A pull on the supply cable of our wall-mounted car charger must not reach the terminals. Design the clamp that holds the cable to the backplate. We need 100,000 a year, one per charger.

Heights are from the wall. The cable, 8 to 22 mm thick, lies on a saddle rib that is 5 mm high. A round boss stands on each side of it, 7.4 mm across at its top, which is at 16 mm. The bosses are 31 mm apart and cored 13.5 mm deep for 3.5 mm screws.

The cable comes from above or below. In the lower place the back of the electronics module lies at 30 mm, and the jacket of a 22 mm cable may be squeezed by 1 mm to stay under it. The bay is shielded from rain but not sealed, at −30 to +50 °C.

The cable can be 8 or 22 mm thick, and there is little height to spare. A stepped bar covers the range by being turned over. Its feet are 3 mm thick, and a 4 mm bridge lies wholly to one side of them.

- Bridge up, its underside can come down to 16 + 3 = 19 mm, which is 14 mm above the saddle. That way it grips cables of 15 to 22 mm.
- Turned over, the bridge reaches 4 mm below the boss tops and leaves 7 mm, for cables of 8 to 15 mm. The bosses leave only 31 − 7.4 = 23.6 mm, and a bridge of that length could jam before it is fully down on a thin cable. So it is drafted and 23.2 mm long at its root, which gives 0.2 mm at each end.

On a 22 mm cable the top of the bridge would stand at 5 + 22 + 4 = 31 mm, so the screws must use the permitted 1 mm of squeeze. Even then it stands at 30 mm and touches the module's back, with nothing left for tolerances or for the bow of the bridge. So I ask the backplate's designer to bring the lower saddle and its two bosses down by 1 mm, to 4 and 15 mm, with the cores still 13.5 mm deep, which leaves 1.5 mm of plate behind them. The bridge then clears the module by 1 mm, and the grip on every cable stays the same.

The bridge works as a beam between two screws, so I use glass-filled nylon for stiffness. Feet and bridge meet at one flat parting, and the mould needs no slides. The 4.2 mm holes clear the screws.

The saddle and bosses belong to the backplate, and are not in the model below.

The part in build123d (millimetres):

```python
"""Strain relief. Bridge up it grips cables of 15 to 22, turned over 8 to 15. Drawn bridge up; z = 0 is the underside of the feet, not the wall."""

from build123d import *

BIG_CLEAR = 4.2
RELIEF_SPAN, RELIEF_W, RELIEF_T, BRIDGE_L, BRIDGE_GAP, BRIDGE_T = 31, 9, 3, 23.2, 16, 4


def level(z):
    return Plane.XY.offset(z)


def pairs(x, ys):
    return [(s * x, y) for s in (-1, 1) for y in ys]


with BuildPart() as bar:
    with BuildSketch(level(RELIEF_T)):
        SlotCenterToCenter(RELIEF_SPAN, RELIEF_W)
        Rectangle(BRIDGE_GAP, RELIEF_W, mode=Mode.SUBTRACT)
    extrude(amount=-RELIEF_T, taper=1)
    with BuildSketch(level(RELIEF_T)):
        Rectangle(BRIDGE_L, RELIEF_W)
    extrude(amount=BRIDGE_T, taper=3)
    with Locations(pairs(RELIEF_SPAN / 2, [0])):
        Hole(BIG_CLEAR / 2)

result = bar.part
```
